At the rear end of a hollow motor shaft this part carries the motor's optical code ring, and it also steadies a cable tube that runs through the shaft at the joint's own slow speed. Take the shaft's end face as z = 0, with z pointing away from the motor. The shaft is 21.96 mm across, and a retaining ring on it reaches up to z = -2.3. The code ring measures 25 x 33 x 3 mm and must lie from z = 0.8 to 3.8, under a read chip that is 4 mm square, sits at a radius of 15 mm and hangs down to z = 4.4. The tube is 15 mm across and runs in a ball bearing of 15 x 21 x 4. A circuit board begins at z = 5.3. The shaft turns at up to 3030 rpm and the forces are a few newtons. Build 90 a year, for clean, dry housings.

Three round things have to share one axis in 7.6 mm of length, so this is a small turned sleeve of aluminium 6061-T6. With forces this low it is bonded on, and so are ring and bearing. It stays bare, since a coating would use up the fits.

The lower bore, 21.98 mm, grips the shaft over 2.2 mm and stops 0.1 mm short of the retaining ring. A lip 0.5 mm thick then rests on the shaft's end and sets the height. On its other side it carries the bearing, so the tube's bearing never touches the shaft.

A shoulder of 27 mm at z = 0.8 places the code ring on a neck of 24.97 mm. Neck and bearing seat, 21.02 mm, open toward the same end, so one chucking cuts both and the ring runs true to the bearing. The wall between them is 2 mm. The lower bore opens the other way, so it is turned in a second chucking, in soft jaws bored to the neck, to make ring and bearing run true to the shaft as well. The sleeve ends level with the bearing at z = 4.5, 0.8 mm under the board. That is 0.1 mm past the read chip's face, and the neck clears the chip's inner edge by 0.5 mm.

The model, in build123d:

```python
"""Large encoder hub, drawn in the joint's frame: the shaft's end face, z = 0 in the brief, lies at z = 34.7 here."""

import math
from dataclasses import dataclass
from build123d import *

X = Vector(1, 0, 0)
Z = Vector(0, 0, 1)
CUT = Mode.SUBTRACT
POINT = 0.3  # a 118 degree drill's point over its diameter


def polar(r, angle, z=0):
    return Vector(r * math.cos(math.radians(angle)), r * math.sin(math.radians(angle)), z)


def point(frame, *p):
    return (frame * Pos(*p)).position


def frame_at(origin, x, z):
    return Plane(origin, x_dir=x, z_dir=z).location


STAR_T = 1.52
BOARD_T = 1.6
BAND_WALL = 1.5
BOARD_LIFT = 14
CAP_POST = 10
BRAKE_ANGLE = 120
SLIP_T = 0.5
TAIL_LEN = 8.7
HUB_GRIP = 2.2
CHIP_T = 0.9


@dataclass(frozen=True)
class Module:
    """One size of joint. z runs from the output to the cap; the side branch points along x at z = 0."""
    name: str
    barrel: float  # housing
    wall: float
    branch: float
    reach: float
    out: float  # the output flange's shoulder
    spigot: float
    spigot_len: float
    cap: tuple  # rows of radius, height and slant, from the seam to the crown
    screw: float
    screws: int
    lengths: tuple  # of the ring, output and radial screws
    cup: float
    cup_z: float
    seal: float
    pilot: float
    gear: float  # strain wave unit
    spline: float
    gear_z: tuple  # output face, front and back of the bearing's outer ring
    circles: tuple  # of the output and ring screws
    bolts: tuple  # how many of each
    torque: tuple  # rated and peak
    flange_t: float
    ledge: float
    stator: float
    stack: tuple
    rotor: float
    floor: tuple  # of the motor carrier
    bearing: tuple  # bore, outside, width, shoulder
    nose: float
    tail: float
    disc: tuple  # disc spring: outside, inside, thickness, how many are nested
    disc_free: float  # height of one, free and fitted
    disc_fitted: float
    clip: tuple  # DIN 471: groove diameter, thickness
    bore: float
    steady: tuple  # the bearing of the cable tube's far end: bore, outside, width, shoulder
    tube_stock: tuple  # outside and wall
    hub: float
    code_ring: float
    code_r: float
    encoder: float
    track_r: float
    post_r: float
    brake_r: float
    board: float
    plugs: tuple  # radius and angle of the harness plugs toward the hollow shaft and the branch
    lead: tuple  # the motor's leads: radius and angle of their hole, its diameter, and theirs
    motor_plug: tuple  # heading and distance from that hole to the mouth of the socket under the board

    tube = property(lambda m: m.steady[0] - CLOSE)
    tube_bore = property(lambda m: m.tube_stock[0] - 2 * m.tube_stock[1])
    register = property(lambda m: m.spline + 4)
    seat = property(lambda m: m.branch - 2 * BAND_WALL)
    mouth = property(lambda m: m.out + 2.5)
    shield_z = property(lambda m: m.gear_z[2])
    carrier_z = property(lambda m: m.shield_z + m.flange_t)
    ledge_z = property(lambda m: m.carrier_z + m.flange_t)
    ledge_t = property(lambda m: 2 * m.screw + 1.5)
    front_bearing_z = property(lambda m: m.shield_z + 1.5)
    wave_z = property(lambda m: m.gear_z[0] + 5.5)
    top = property(lambda m: m.floor[1])
    board_z = property(lambda m: m.top + BOARD_LIFT)
    tube_top = property(lambda m: m.board_z + BOARD_T + CHIP_T + 4.4)
    star_top = property(lambda m: m.top + SLIP_T + STAR_T)
    slip = property(lambda m: math.ceil(m.disc[0]))
    clip_z = property(lambda m: m.star_top + SLIP_T + m.disc_fitted + (m.disc[3] - 1) * m.disc[2])
    tail_z = property(lambda m: m.top + TAIL_LEN)
    post_top = property(lambda m: m.board_z + BOARD_T + CAP_POST)
    steady_z = property(lambda m: m.tail_z + 0.5)
    code_z = property(lambda m: m.board_z - CHIP_T - 3.6)
    lead_at = property(lambda m: polar(*m.lead[:2]))
    headers = property(lambda m: [Rot(0, 0, angle) * Pos(r, 0) for r, angle in m.plugs])
    drop = property(lambda m: point(m.headers[1], 0, math.sqrt(((m.ledge + m.barrel) / 4 - 2.5) ** 2 - m.plugs[1][0] ** 2), 0))
    seam = property(lambda m: Plane(Pos(0, 0, m.cap[0][1]) * Rot(0, -m.cap[0][2], 0)))
    socket = property(lambda m: frame_at((m.reach, 0, 0), Z, X))
    brake = property(lambda m: Rot(0, 0, BRAKE_ANGLE) * Pos(m.brake_r, 0, m.top))


LARGE = Module("Large", barrel=118, wall=4.5, branch=110, reach=72, out=-63.85, spigot=98, spigot_len=12,
               cap=((59, 46, 12), (58.5, 50.5, 11), (56, 55.5, 9), (50, 60, 6.5), (38, 62.5, 4.5), (20, 63.5, 3.5)), screw=4, screws=8, lengths=(35, 16, 12),
               cup=86, cup_z=-63, seal=100, pilot=66, gear=110, spline=85, gear_z=(-56, -46, -24), circles=(77, 102), bolts=(16, 12), flange_t=3, ledge=94,
               torque=(125, 150),  # 1.72 N m x 101 x 0.72
               stator=85, stack=(-12, 11), rotor=52, floor=(17, 26), bearing=(25, 37, 7, 28), nose=22, tail=22, bore=18,
               steady=(15, 21, 4, 16.6), tube_stock=(15.875, 1.5), hub=25, code_ring=33, code_r=15, encoder=34, track_r=13.5,
               disc=(34.6, 22.4, 0.5, 5), disc_free=1.2, disc_fitted=0.68, clip=(21, 1.2),  # 590 N on the slip washers: 172 to 277 N m at the joint, and the reducer bears 369
               post_r=37, brake_r=24.5, board=92, plugs=((25, 52), (30, -20)), lead=(38.5, -130, 5.8, 2.2), motor_plug=(90, 22.5))
FIT, BOND, CLOSE = 0.04, 0.06, 0.01  # play of a spigot in its bore, of a bonded seat, and of the seats that centre rotor and encoder


def hub_section(m):
    """It sits on the rotor's tail, with the motor encoder's code ring outside and the cable tube's bearing inside."""
    _, outside, width, _ = m.steady
    low, top, neck, seat, grip = m.tail_z - HUB_GRIP, m.steady_z + width, m.hub - BOND / 2, outside + FIT / 2, m.tail - FIT / 2
    return [(m.hub + 2, low, 0.3), (m.hub + 2, m.code_z), (neck, m.code_z), (neck, top, 0.3), (seat, top, 0.3), (seat, m.steady_z), (outside - 2, m.steady_z), (outside - 2, m.tail_z),
            (grip, m.tail_z), (grip, low, 0.3)]


def corners(section):
    """The (radius, z) points of a turned section, with its chamfers."""
    spots, out = [Vector(row[0] / 2, row[1]) for row in section], []
    for k, row in enumerate(section):
        here = spots[k]
        out += [here + (spots[n % len(spots)] - here).normalized() * row[2] for n in (k - 1, k + 1)] if len(row) > 2 else [here]
    return [(p.X, p.Y) for p in out]


def turn(section, mode=Mode.ADD, frame=Location()):
    """Revolves a section about the frame's z."""
    with BuildSketch(Plane(frame * Plane.XZ.location)) as sketch:
        Polygon(*corners(section), align=None)
    revolve(sketch.sketch.faces(), Axis(frame), mode=mode)


def sleeve(outside, inside, z0, z1, mode=Mode.ADD, frame=Location()):
    turn([(outside, z0), (outside, z1), (inside, z1), (inside, z0)], mode, frame)


def groove(root, z, width):
    sleeve(root + 6, root, z, z + width, CUT)


def drill(bores):
    """Cuts holes; threads stand at their major diameter."""
    tools = []
    for b in bores:
        r, end = b.d / 2, b.depth + (0 if b.blind else 0.3)
        side = [(r, -0.5), (r, end)]
        if b.tap:
            side = [(b.tap / 2, -0.5), (b.tap / 2, b.tap_depth), (r, b.tap_depth), (r, end)] if b.blind else [(b.tap / 2, -0.5), (b.tap / 2, end)]
        if b.sink:
            side = [(b.sink / 2 + 0.5, -0.5), (r, b.sink / 2 - r), (r, end)]
        outline = Wire.make_polygon([(u, 0, v) for u, v in [(0, -0.5), *side, (0, end + POINT * b.d * b.blind)]])
        tools.append(Plane(b.at, z_dir=b.way) * Solid.revolve(Face(outline), 360, Axis.Z))
    add(tools, mode=CUT)


section = hub_section(LARGE)
holes = ()
grooves = ()

with BuildPart() as piece:
    turn(section)
    for one in grooves:
        groove(*one)
    if holes:
        drill(holes)

result = piece.part
```
